Under each carboy in a chemical cabinet, a scale's post rises through a hole in the sump floor. This part keeps a spill out of that hole without touching the post. Heights count from the floor's upper face at the hole.

- Floor: polypropylene, 10 mm thick, sloping 1°. The hole is 65 mm wide, with a seat 75.2 mm wide and 3 mm deep round it.
- Post: vertical, 50 mm in diameter, in the middle of the hole. It sinks by up to 0.6 mm; any contact would falsify the weight.
- Above: the post's head, 96 mm wide, has its underside at 39 mm. A drip skirt with a 100 mm bore hangs round it, down to 18 mm.
- Spill: 25 L stands 27 mm deep here.
- Liquids: HF, HCl, H2SO4, H2O2 and NH4OH, 15 to 40 °C.
- 100 are needed a year.

A short open pipe does this job without a seal, and a seal would drag on the scale. It is sawn from 75 mm polypropylene pipe of SDR 11 and bored to 65 mm, since stock pipe has a wall of 4.3 or 6.8 mm, not the 5 mm needed here. Such pipe may also be up to 0.7 mm over its diameter, so its lowest 3 mm are turned to 75 mm to enter the seat. Polypropylene stands the liquids and welds to the floor.

The length is 37 mm: 3 mm sits in the floor's seat, which centres the pipe for welding, and 34 mm stands above. The rim is then 7 mm over a 25 L spill. It is also about 5 mm under the post's head; the slope and the post's sinking take only 1.3 mm of that.

The 65 mm bore continues the floor's hole and leaves 7.5 mm round the post. The pipe leans with the floor by 1°, which costs less than 1 mm at the rim.

The rim reaches 16 mm up inside the drip skirt, so drips from the skirt fall outside the pipe.

The model, in CadQuery:

```python
"""Standpipe; z = 0 is its foot in the seat, 3 mm below the floor's upper face."""

import cadquery as cq

PIPE_SEAT = 3
STANDPIPE_D = 75
STANDPIPE_H = 34
PIPE_WALL = 5

d = STANDPIPE_D
inside = STANDPIPE_D - 2 * PIPE_WALL
length = STANDPIPE_H + PIPE_SEAT

result = cq.Workplane("XY").circle(d / 2).circle(inside / 2).extrude(length)
```
